- Turns the press of a large top button into an electrical contact in a child's talking cube.
- Datum: the circuit board's top face, at the centre of a gold contact comb.
- Conductive pill, supplied: 4 mm across, 0.5 thick. It must bridge the comb.
- Button stem above: a tube with a 6.2 mm bore, about 8.3 outside. Its end rests at 5.0 and comes down 1.5 mm to a hard stop elsewhere.
- Board: 1.6 mm thick, with two 1.9 mm holes at (5.9, 5.9) and (−5.9, −5.9).
- Free room: 9 mm from the centre on every side.
- Contact is wanted a little past half travel, with a soft snap and its own return.
- About 22,000 presses over three years, indoors.
- Yearly need: 10,000.

Contact must come before the stem's stop, and the rest of the stroke must not crush the pill. Silicone can do both in one moulding, with the pill bonded by its upper face to the flat end of the core.

A thin cone, 11.6 mm across at its foot and 8.4 at its top, folds under the stem and springs back. Its wall is 0.7 mm measured level, which is 0.55 mm thick square to the slope. The pill hangs 0.9 mm above the comb, which leaves 0.6 mm of stroke after contact. The stem's ring presses outside the narrow core that holds the pill, so the 2 mm top has to give way by that stroke. This and the snap force depend on the grade of silicone and are to be tested.

A 16 mm square pad, 1 mm thick, sits on the board. Two barbed pegs button through the holes, so no glue is needed. A groove 0.3 mm deep under the pad lets the air out of the cone.

CAD program (CadQuery, mm):

```python
"""Switch dome."""

import cadquery as cq

PLAY = 0.3  # the core's margin round the pill, and the depth of the air groove
FIT = 0.1
DOME_H, DOME_PAD, DOME_PAD_T, DOME_FOOT_D, DOME_TOP_D, DOME_TOP_T, DOME_WEB = 5, 16, 1, 11.6, 8.4, 2, 0.7
PILL_D, PILL_T, PILL_GAP, PEG_D, PEG_AT, PEG_BARB = 4, 0.5, 0.9, 1.9, 5.9, 0.3
PCB_T = 1.6
UPRIGHT = (True, True, False)
DOME_PEGS = [(PEG_AT, PEG_AT), (-PEG_AT, -PEG_AT)]

# A key on a thin cone that folds under the button's stem
foot, top, neck = DOME_FOOT_D / 2, DOME_TOP_D / 2, DOME_H - DOME_TOP_T
pad = (
    cq.Workplane("XY")
    .box(DOME_PAD, DOME_PAD, DOME_PAD_T, centered=UPRIGHT)
    .edges("|Z").fillet(1)
    .faces(">Z").workplane().hole(DOME_FOOT_D)
)
key = (
    cq.Workplane("XZ")
    .polyline([
        (0, PILL_GAP + PILL_T), (PILL_D / 2 + PLAY, PILL_GAP + PILL_T), (PILL_D / 2 + 2 * PLAY, neck),
        (top - DOME_WEB, neck), (foot - DOME_WEB, DOME_PAD_T), (foot - DOME_WEB, 0), (foot, 0),
        (foot, DOME_PAD_T), (top, neck), (top - FIT, DOME_H), (0, DOME_H),
    ])
    .close()
    .revolve(360, (0, 0), (0, 1))
)
peg = (
    cq.Workplane("XZ")
    .polyline([
        (0, 0), (PEG_D / 2, 0), (PEG_D / 2, -PCB_T), (PEG_D / 2 + PEG_BARB, -PCB_T),
        (PEG_D / 2 - PEG_BARB, -2 * PCB_T), (0, -2 * PCB_T),
    ])
    .close()
    .revolve(360, (0, 0), (0, 1))
)
dome = pad.union(key)
for x, y in DOME_PEGS:
    dome = dome.union(peg.translate((x, y, 0)))

# Air leaves the cone by a groove
dome = dome.cut(cq.Workplane("XY").box(DOME_PAD, 1.5, PLAY, centered=UPRIGHT))

result = dome
```
